At the front of a robot's wrist, this part holds a 50 W motor behind it and a strain wave reducer ahead of it on one axis. The datum is the wrist's front face, 72 × 80 mm with cut corners, a Ø58 bore and four M4 threads on a 39 × 68 mm grid. The motor's face must be level with it; its flange is Ø52 across the corners, with a Ø30 pilot 2.5 mm high and four M3 on Ø45. A ring under the reducer has a Ø29.96 spigot reaching back to 4 mm ahead of the datum, a seat at 6 mm and a Ø61.6 step up to its Ø70 rim, which begins at 10.2 mm; six M3 on Ø48 come through it, 3.3 mm deep. The reducer's grease needs a vent that can be plugged, reached from the side. The tool weighs 3 kg, and the clean-room surface is wiped. Quantity: 300 a year.

The reducer's screws have only 3.3 mm of thread to hold in, so I want a metal stronger than aluminium, and one that can stay bare in a clean room. It is 303 stainless, turned on its round features and milled to the wrist's outline.

The plate is 6 mm thick. One Ø30 bore right through it centres the motor's pilot from behind and the ring's spigot from the front, so both share one line. A thin spigot, Ø57.96 outside and 2 mm long, centres the plate in the wrist; its Ø53 inside clears the motor's corners. A collar in front, 4 mm high with a Ø62 bore, surrounds the ring's step.

Motor pilot and ring spigot leave 1.5 mm between them in the bore. The vent opens there: a Ø3.3 hole drilled in from the plate's edge, with an M4 thread at its mouth for a plug.

The part in FreeCAD (millimetres):

```python
"""Nose plate. The wrist's front face lies at z = 42, and the tool is toward +z.
The grease vent leads from the room between the gear's teeth and the motor's oil seal to a plug in the plate's edge."""

import FreeCAD as App
import Part
from FreeCAD import Vector
import math

PITCH = {2.5: 0.45, 3: 0.5, 4: 0.7, 5: 0.8, 6: 1, 8: 1.25, 16: 1.5, 20: 1.5}
CLEAR = {2.5: 2.9, 3: 3.4, 4: 4.5, 5: 5.5, 6: 6.6, 8: 9}
LEAD_IN = 0.5
PILOT_PLAY = 0.04
FLAT_14 = {"pcd": 48, "n": 6}
MOTOR_50 = {"pcd": 45, "pilot_d": 30, "shoulder": 9}
WRIST_HALF = 36
WRIST_R = 40
WRIST_FLAT = 26
WRIST_SIDE = 16
WRIST_FRONT = 42
WRIST_SCREWS = (39, 68)
NOSE_PILOT = 58
NOSE_PLATE_TOP = 48
NOSE_RING_D = 70
NOSE_GEAR = 50
NOSE_COLLAR = (62, 52)
NOSE_SPIGOT, NOSE_VENT = (53, 2), (4, 5.5, 45.2)  # the spigot's bore and length; the vent's thread, its depth and its height
DOWN = Vector(0, 0, -1)
INWARD = Vector(-1, 0, 0)


def circle_of(r, n, phase=0, z=0):
    angles = [math.radians(phase + 360 * k / n) for k in range(n)]
    return [Vector(r * math.cos(a), r * math.sin(a), z) for a in angles]


def housing_holes(gear, z):
    return circle_of(gear["pcd"] / 2, gear["n"], 180 / gear["n"], z)


def motor_holes(motor, z):
    return circle_of(motor["pcd"] / 2, 4, 45, z)


def holes(places, d, depth, way=DOWN):
    return [Part.makeCylinder(d / 2, depth, place, way) for place in places]


def half_section(points):
    """The section of a round piece: (r, z), with a chamfer as a third figure."""
    corners = [Vector(p[0], 0, p[1]) for p in points]
    outline = []
    for i, p in enumerate(points):
        corner = corners[i]
        if len(p) == 3:
            for neighbour in (corners[i - 1], corners[(i + 1) % len(corners)]):
                outline.append(corner + (neighbour - corner).normalize() * p[2])
        else:
            outline.append(corner)
    return Part.Face(Part.makePolygon(outline + outline[:1]))


def wrist_outline(z, height, screws):
    corner = [(WRIST_HALF, WRIST_SIDE), (WRIST_FLAT, WRIST_R)]
    half = corner + [(-x, y) for x, y in corner[::-1]]
    points = [Vector(x, y, z) for x, y in half + [(-x, -y) for x, y in half]]
    outline = Part.Face(Part.makePolygon(points + points[:1])).extrude(Vector(0, 0, height))
    outline = outline.makeFillet(5, [e for e in outline.Edges if e.BoundBox.ZLength > height / 2])
    dx, dy = WRIST_SCREWS[0] / 2, WRIST_SCREWS[1] / 2
    places = [Vector(x, y, z + height) for x in (-dx, dx) for y in (-dy, dy)]
    return outline.cut(holes(places, CLEAR[screws], height))


NOSE_MOTOR = NOSE_GEAR - MOTOR_50["shoulder"] + 1
NOSE_BLANK_R, NOSE_SPIGOT_END = 48.5, WRIST_FRONT - NOSE_SPIGOT[1]
NOSE_VENT_SPOT, NOSE_VENT_WAY = Vector(WRIST_HALF, 0, NOSE_VENT[2]), WRIST_HALF - MOTOR_50["pilot_d"] / 2 + 1
NOSE_PLATE_PROFILE = [(MOTOR_50["pilot_d"] / 2, NOSE_MOTOR, LEAD_IN), (NOSE_SPIGOT[0] / 2, NOSE_MOTOR), (NOSE_SPIGOT[0] / 2, NOSE_SPIGOT_END, 0.3),
                      ((NOSE_PILOT - PILOT_PLAY) / 2, NOSE_SPIGOT_END, LEAD_IN), ((NOSE_PILOT - PILOT_PLAY) / 2, WRIST_FRONT), (NOSE_BLANK_R, WRIST_FRONT),
                      (NOSE_BLANK_R, NOSE_PLATE_TOP), (NOSE_RING_D / 2, NOSE_PLATE_TOP), (NOSE_RING_D / 2, NOSE_COLLAR[1], 0.4), (NOSE_COLLAR[0] / 2, NOSE_COLLAR[1], LEAD_IN),
                      (NOSE_COLLAR[0] / 2, NOSE_PLATE_TOP), (MOTOR_50["pilot_d"] / 2, NOSE_PLATE_TOP, LEAD_IN)]

plate = half_section(NOSE_PLATE_PROFILE).revolve(Vector(0, 0, 0), Vector(0, 0, 1), 360)
plate = plate.common(wrist_outline(NOSE_SPIGOT_END, NOSE_COLLAR[1] - NOSE_SPIGOT_END, 4))
plate = plate.cut(holes(housing_holes(FLAT_14, NOSE_PLATE_TOP) + motor_holes(MOTOR_50, NOSE_PLATE_TOP), 3, NOSE_PLATE_TOP - NOSE_MOTOR))
plate = plate.cut(holes([NOSE_VENT_SPOT], NOSE_VENT[0], NOSE_VENT[1], INWARD))
plate = plate.cut(holes([NOSE_VENT_SPOT], NOSE_VENT[0] - PITCH[NOSE_VENT[0]], NOSE_VENT_WAY, INWARD))

result = plate.removeSplitter()
Part.show(result)
```
